A wall-mounted blind drive has three buttons on its front: close, stop and open. Design what the finger touches, down to the switches.

Datum: the stop switch's axis, with heights from the circuit board's front face. On the wall, y points down.

- Three tactile switches, for open, stop and close, at y -16.3, 0 and 16.3 mm; plunger tops at 4.3 mm, bodies up to 3.45 mm, travel 0.25 mm, pressed with about 2.5 N.
- Housing front: 11.9 mm round holes over the switches; its inner face is at 6.0 mm, its sunk outer face at 7.8 mm, the surrounding front at 8.8 mm.
- Two 1.8 mm ABS pegs on the housing, 3.6 mm long, at x -11.8, y ±8.15 mm, with shoulders at 5.55 mm.
- No button may stand proud of the surrounding front, fall out or press its neighbour's switch.
- The functions must be readable without print.
- Indoor use, 60,000 a year.

Three loose caps would each need placing and guiding. I join them in a single ABS moulding: a 2.8 mm spine along the pegs, with a 2.4 mm wide arm to each cap. The pegs are heat staked over the spine. Each arm flexes by itself, and 0.25 mm of travel tilts a cap by only about 1.4 degrees, so the neighbours stay still.

The caps are 11.1 mm across at the foot, which leaves 0.4 mm all round in the hole. Their tops stand at 8.6 mm, above the sunk face but 0.2 mm below the surrounding front. A 13 mm flange under each cap is larger than the hole and keeps it in.

The caps are hollow, with 1.5 mm tops, to avoid sink marks. A 2 mm stem in the middle reaches the plunger at 4.3 mm. It is thicker than the top it stands on, so a faint sink can still show there, in the middle of the symbol. Triangles and a double bar, 0.45 mm deep with sloping sides, come straight from the mould.

The model, in build123d:

```python
"""Button strip: three caps on one spine.

Drawn in the drive's own frame: the brief's datum, the stop switch's axis at the board's front face, lies at x 0, y 119.2, z 29.2.
"""

from math import radians, tan
from build123d import *

LENGTH = 180
WIDTH = 45
NOSE = WIDTH / 2
END = LENGTH - NOSE
BUTTON_D = 11
BUTTON_PITCH = 16.3
BUTTON_TOP = 37.8
BUTTON_YS = [END - 22 - k * BUTTON_PITCH for k in range(3)]  # close, stop, open
GRIP_W = 0.9
MARK_DEEP, MARK_SLOPE = 0.45, 30  # symbols: depth, and slope of their sides in degrees
BOARD_Z = 28
BOARD_T = 1.2
BOARD_TOP = BOARD_Z + BOARD_T
SWITCH_H = 4.3
STRIP_ZS, SPINE_X, SPINE_W = (33.65, 34.75), -11.8, 2.8
STAKES = [(SPINE_X, y - BUTTON_PITCH / 2) for y in BUTTON_YS[:2]]
STAKE_D = 1.8
CUT = Mode.SUBTRACT
APART = Mode.PRIVATE


def raised(sketch, z0, z1, draft=0, mode=Mode.ADD, end_r=0):
    """Extrudes a sketch in XY from z0 up or down to z1; it narrows by the draft on the way, and end_r rounds the edges at z1."""
    base = Plane((0, 0, z0), z_dir=(0, 0, z1 - z0))
    solids = [Solid.extrude(f.moved(Pos(0, 0, z0)), (0, 0, z1 - z0)) for f in sketch.faces()]
    if draft:
        solids = [s.draft([f for f in s.faces() if abs(f.normal_at().Z) < 0.5], base, draft) for s in solids]
    if end_r:
        solids = [s.fillet(end_r, level_edges(s, z1)) for s in solids]
    return add(solids, mode=mode)


def pegs(points, d, z0, z1, draft=0, mode=Mode.ADD):
    """Round bosses or holes, d across at z0."""
    end = d / 2 - abs(z1 - z0) * tan(radians(draft))
    return turned([(0, z0), (d / 2, z0), (end, z1), (0, z1)], points, mode)


def turned(profile, points=((0, 0),), mode=Mode.ADD):
    """Revolves a profile of (r, z) about an upright axis at each point."""
    with BuildSketch(Plane.XZ) as section:
        Polygon(*profile, align=None)
    solid = Solid.revolve(section.sketch.face(), 360, Axis.Z)
    return add([solid.moved(Pos(*p)) for p in points], mode=mode)


def level_edges(builder, z):
    return builder.edges().filter_by(lambda e: all(abs((e @ t).Z - z) < 0.001 for t in (0, 0.5, 1)))


caps = [(0, y) for y in BUTTON_YS]
with BuildPart() as strip:
    pegs(caps, BUTTON_D + 0.1, STRIP_ZS[1], BUTTON_TOP, 1)
    fillet(strip.edges().group_by(Axis.Z)[-1], 0.4)
    with BuildSketch(Plane.XY.offset(STRIP_ZS[0])):
        with Locations((SPINE_X, BUTTON_YS[1])):
            RectangleRounded(SPINE_W, 2 * BUTTON_PITCH + 4, 0.8)
        with Locations(*caps):
            Circle(BUTTON_D / 2 + 1)
            Rectangle(-SPINE_X, 2.4, align=(Align.MAX, Align.CENTER))
        with Locations(*STAKES):
            Circle(2.4)
            Circle(STAKE_D / 2 + 0.08, mode=CUT)
    extrude(amount=STRIP_ZS[1] - STRIP_ZS[0])
    pegs(caps, BUTTON_D - 2.4, STRIP_ZS[0], BUTTON_TOP - 1.5, 1, CUT)
    pegs(caps, 2, BUTTON_TOP - 1.5, BOARD_TOP + SWITCH_H, 1)
    with BuildSketch(mode=APART) as symbols:
        with Locations(caps[0], Pos(*caps[2]) * Rot(Z=180)):
            Polygon((0, 2), (-2.1, -1.4), (2.1, -1.4), align=None)
        with Locations(caps[1]), GridLocations(0, 1.9, 1, 2):
            Rectangle(3.4, GRIP_W)
    raised(symbols.sketch, BUTTON_TOP, BUTTON_TOP - MARK_DEEP, MARK_SLOPE, CUT)

result = strip.part
```
